- Front, left and rear walls of an industrial PC's case: 172 wide, 330 high, 408 deep (mm). Zero: middle of the case's lower front edge, at the floor's underside; x right, y back, z up.
- Roof and floor join these walls permanently, as do a fan tray (y 15), a card-guide wall (y 44) and a frame round the card ports. A removable cover closes the right side.
- Front: flush door 150x108, centre x 0.35, z 265, its left edge swinging 0.75 outward; controls 137x32, 6.75 deep, centre z 176; drives 101.6x50.8, centre z 44.5.
- Rear: supply fan 80, x/z 20.5/47.8; sockets to x -73.5, z 17.5 to 81.1; screws 66.5/85.5, -71.5/85.5, 66.5/21.5, -47.5/11.5. Card ports x -63 to 33, z 125 to 281; cards leave rightwards.
- Left: backplane on y 126, 229, 380 at z 114, 230, 271; also y/z 175.5/114, 229/186, 380/172. M4 earth studs at y/z 50/135 and 28/135.
- 5 g on 9 kg: 441 N.
- At most 2.5 kg; 200 yearly.

The brief asks for three walls full of openings, within 2.5 kg. One DC01 sheet is laser cut and folded into a U, so the two left corners have no seam. It is powder coated after welding.

- **Sheet, 1.21 mm:** 0.21 m² x 1.21 mm x 7.85 = 2.0 kg. In 2 mm it would weigh 3.3 kg.
- **Weld flanges:** the front and rear walls turn in 22 mm at top and bottom, which gives roof and floor a face for spot welds.
- **Right edges:** they turn in 14 mm and stiffen the open side. The rear one is missing from z 108 to 294, where the cards come out.
- **Door opening, 151.7 x 109 mm:** it leaves 1.2 mm at the hinge, where the edge swings 0.75 mm outward, and 0.5 mm elsewhere.
- **Control window:** its upper and lower edges fold back 6.45 mm and end 0.3 mm before the controls' face.
- **Drive opening, 102.4 mm wide:** 0.4 mm a side, less the paint.

The model, in build123d:

```python
"""Chassis. Front, left and rear walls; the top and bottom are panels of their own. z = 0 is the floor panel's underside, T below these walls"""

from build123d import *

X, Y, Z = Vector(1, 0, 0), Vector(0, 1, 0), Vector(0, 0, 1)
WIDTH, HEIGHT, DEPTH = 172, 330, 408
T, BEND_R = 1.21, 1.0  # 18 gauge sheet, inside radius
FIT = 0.3
RO = T + BEND_R
RELIEF = 0.9
HALF = WIDTH / 2
LEFT = -HALF + T
ROOF = HEIGHT - T
FLANGE_X, FLANGE_L = (-65, 65), 22  # weld flanges of the front and rear walls
RETURN_L, RETURN_END = 14, 5  # flanges of the right edges, under the cover, and how far they stop short
WALL_END = 83.7  # beside their flanges the front and rear walls stop short of the cover's bends
PIN_HOLE, PIN_INSET = 3.2, 8  # two pins hold each piece in its place while it is welded; they stand so far from its bend
PANEL_PINS, PAN_PINS, GUIDE_PINS, FRAME_PINS = (40, DEPTH - 40), (225, 305), (216, 302), (-65, 25)  # along the flange
WALL_STEP_X, WALL_STEP = 71.5, 1  # the edges of the front and rear walls step back under the cover's lips
BAY_W, BAY_H, BAY_Z = 102.4, 51.6, 44.5  # as high as two 3.5 inch drives, 101.6 x 25.4
VENT_D, VENT_PITCH, VENT_COUNT, VENT_Z = 4, 7, (18, 2), 314  # rear vents
M3_CLINCH = 4.2
M4 = 4
DOOR_W, DOOR_H, DOOR_R, DOOR_Z, DOOR_GAP = 150, 108, 3, 265, 0.5
DOOR_X = 0.35  # the gap is wider at the hinge, where the edge swings 0.75 outward
PAN_Y = 15
WINDOW_W, WINDOW_H, WINDOW_Z = 137, 32, 176
PLATE_Y = 7
OVERLAY_T = 0.25
PSU_X, PSU_Z = -2.5, 5.5
PSU_SCREWS = [(69, 80), (-69, 80), (69, 16), (-45, 6)]  # PS/2 pattern
PSU_FAN = (23, 42.3)
PSU_OPENING_R, PSU_OPENING_X, PSU_OPENING_Z, PSU_OPENING_CHAMFER = 39, -75, (12.7, 83.2), 5.5  # in the rear wall
PSU_SLOT, PSU_SLOT_LAND, PSU_SLOT_SHIFT = (6, 4), (8.6, 6.6), -1  # in the rear wall, for the supply's screws
SLOT_STEP, SLOT_Z0 = 20.32, 132
SLOT_Z = [SLOT_Z0 + k * SLOT_STEP for k in range(8)]  # middles of the brackets
BACKPLANE_HOLES = [(y, z) for y in (126, 229, 380) for z in (114, 230, 271)] + [(175.5, 114), (229, 186), (380, 172)]  # the last three back the power plug and the PCI slots
FRAME_Z = (113, 289)
PORT_WINDOW_X = -15
CAGE_WINDOW = (100, 168)
GUIDE_Y = 44
CASE_STUDS = [(50, 135), (28, 135)]  # y, z on the left wall: the earth from the cord, and that to the control plate


def at(point, axis=Z, x=None):
    """The place at point whose z runs along axis."""
    return Location(Plane(origin=point, z_dir=axis, x_dir=x or (Y if abs(Vector(axis).X) > 0.5 else X)))


def wall_y(y):
    """Sketch plane across the case: (x, z), facing the front."""
    return Plane.XZ.offset(-y)


def block(xs, ys, zs):
    (x0, x1), (y0, y1), (z0, z1) = sorted(xs), sorted(ys), sorted(zs)
    return Solid.make_box(x1 - x0, y1 - y0, z1 - z0, Plane((x0, y0, z0)))


def folded(plane, points, length, t=T, r=BEND_R):
    """Bent sheet: one face runs through the points on plane, and the metal lies to their left."""
    points = [Vector(p) for p in points]
    ways = [(b - a).normalized() for a, b in zip(points, points[1:])]
    lefts = [Z.cross(w) for w in ways]
    others = [p + (a + b) * (t / (1 + a.dot(b))) for p, a, b in zip(points, lefts[:1] + lefts, lefts + lefts[-1:])]
    section = Face(Wire.make_polygon(points + others[::-1]))
    for near, far, a, b in zip(points[1:], others[1:], ways, ways[1:]):
        for corner, radius in zip((near, far), (r + t, r) if a.cross(b).Z > 0 else (r, r + t)):
            section = section.fillet_2d(radius, [section.vertices().sort_by_distance(corner)[0]])
    return Solid.extrude(plane * section, plane.z_dir * length)


def flange(a, b, out, up, length, foot=0, relief=RELIEF, t=T, r=BEND_R):
    """Folds a flange on the sheet in hand. a to b is the bend's outer corner; the sheet runs toward it along out and turns along up.
    A foot turns on outward at the flange's end. Without reliefs, the sheet ends where the bend begins."""
    a, b = Vector(a), Vector(b)
    along = out.cross(up)
    plane, width = Plane(a if (b - a).dot(along) > 0 else b, out, along), (b - a).length
    if relief:
        notches = [block((-r - t - 0.5, t), (0, t), side) for side in ((-relief, 0), (width, width + relief))]
        add(plane * block((-r - t, t), (0, t), (0, width)).fuse(*notches), mode=Mode.SUBTRACT)
    legs = [(0, length - t), (foot, length - t)] if foot else [(0, length)]
    add(folded(plane, [(-r - t - 0.4, 0), (0, 0), *legs], width, t, r))


def pin_holes(ys, zs):
    """Through the left wall."""
    with Locations(*[at((LEFT, y, z), X) for y in ys for z in zs]):
        Cylinder(PIN_HOLE / 2, 2 * T, mode=Mode.SUBTRACT)


edge = HALF - T
with BuildPart() as chassis:
    add(folded(Plane.XY.offset(T), [(WALL_END, DEPTH), (-HALF, DEPTH), (-HALF, 0), (WALL_END, 0)], HEIGHT - 2 * T))
    with Locations(*[(-HALF, y, z) for y in (0, DEPTH) for z in (0, HEIGHT)]):  # corner reliefs
        Box(2 * RO + 0.6, 2 * RO + 0.6, 4 * T + 0.6, mode=Mode.SUBTRACT)
    with Locations(*[(HALF, y, z) for y in (0, DEPTH) for z in (T, ROOF)]):
        Box(2 * (HALF - WALL_STEP_X), 2 * RO, 2 * WALL_STEP, mode=Mode.SUBTRACT)
    flange((edge, 0, RETURN_END), (edge, 0, HEIGHT - RETURN_END), X, Y, RETURN_L)
    for low, high in ((0, FRAME_Z[0]), (FRAME_Z[1], HEIGHT)):  # the cards pass between
        flange((edge, DEPTH, low + RETURN_END), (edge, DEPTH, high - RETURN_END), X, -Y, RETURN_L)
    for y, inward in ((0, Y), (DEPTH, -Y)):
        for z, out in ((T, -Z), (ROOF, Z)):
            flange((FLANGE_X[0], y, z), (FLANGE_X[1], y, z), out, inward, FLANGE_L)
    with BuildSketch(wall_y(T)):
        with Locations((0, DOOR_Z)):
            RectangleRounded(DOOR_W + 2 * (DOOR_GAP + DOOR_X), DOOR_H + 2 * DOOR_GAP, DOOR_R + DOOR_GAP)
        with Locations((0, WINDOW_Z)):
            Rectangle(WINDOW_W, WINDOW_H)
        with Locations((0, BAY_Z)):
            Rectangle(BAY_W, BAY_H)
    extrude(amount=T, mode=Mode.SUBTRACT)
    for side in (-1, 1):
        x, z = WINDOW_W / 2 - RELIEF, WINDOW_Z + side * WINDOW_H / 2
        flange((-x, 0, z), (x, 0, z), Z * -side, Y, PLATE_Y - OVERLAY_T - FIT)
    with BuildSketch(wall_y(DEPTH)):
        fan_x, (low, high), x, c = PSU_X + PSU_FAN[0], PSU_OPENING_Z, PSU_OPENING_X, PSU_OPENING_CHAMFER
        with Locations((fan_x, PSU_Z + PSU_FAN[1])):
            Circle(PSU_OPENING_R)
        Polygon((fan_x, low), (fan_x, high), (x + c, high), (x, high - c), (x, low + c), (x + c, low), align=None)
        with Locations(*[(PSU_X + x + PSU_SLOT_SHIFT, PSU_Z + z) for x, z in PSU_SCREWS]):
            SlotOverall(*PSU_SLOT_LAND, mode=Mode.SUBTRACT)
            SlotOverall(*PSU_SLOT)
        with Locations((PORT_WINDOW_X, (SLOT_Z[0] + SLOT_Z[-1]) / 2)):
            RectangleRounded(*CAGE_WINDOW, 2)
        with Locations(*[(x, FRAME_Z[1] + PIN_INSET) for x in FRAME_PINS]):
            Circle(PIN_HOLE / 2)
        with Locations((0, VENT_Z)), GridLocations(VENT_PITCH, VENT_PITCH, *VENT_COUNT):
            Circle(VENT_D / 2)
    extrude(amount=T, mode=Mode.SUBTRACT)
    with Locations(*[at((LEFT, y, z), X) for y, z in BACKPLANE_HOLES]):
        Hole(M3_CLINCH / 2, 2 * T)
    with Locations(*[at((LEFT, y, z), X) for y, z in CASE_STUDS]):
        Hole(M4 / 2, 2 * T)
    pin_holes(PANEL_PINS, [PIN_INSET, HEIGHT - PIN_INSET])
    pin_holes([PAN_Y + PIN_INSET], PAN_PINS)
    pin_holes([GUIDE_Y + PIN_INSET], GUIDE_PINS)

result = chassis.part
```
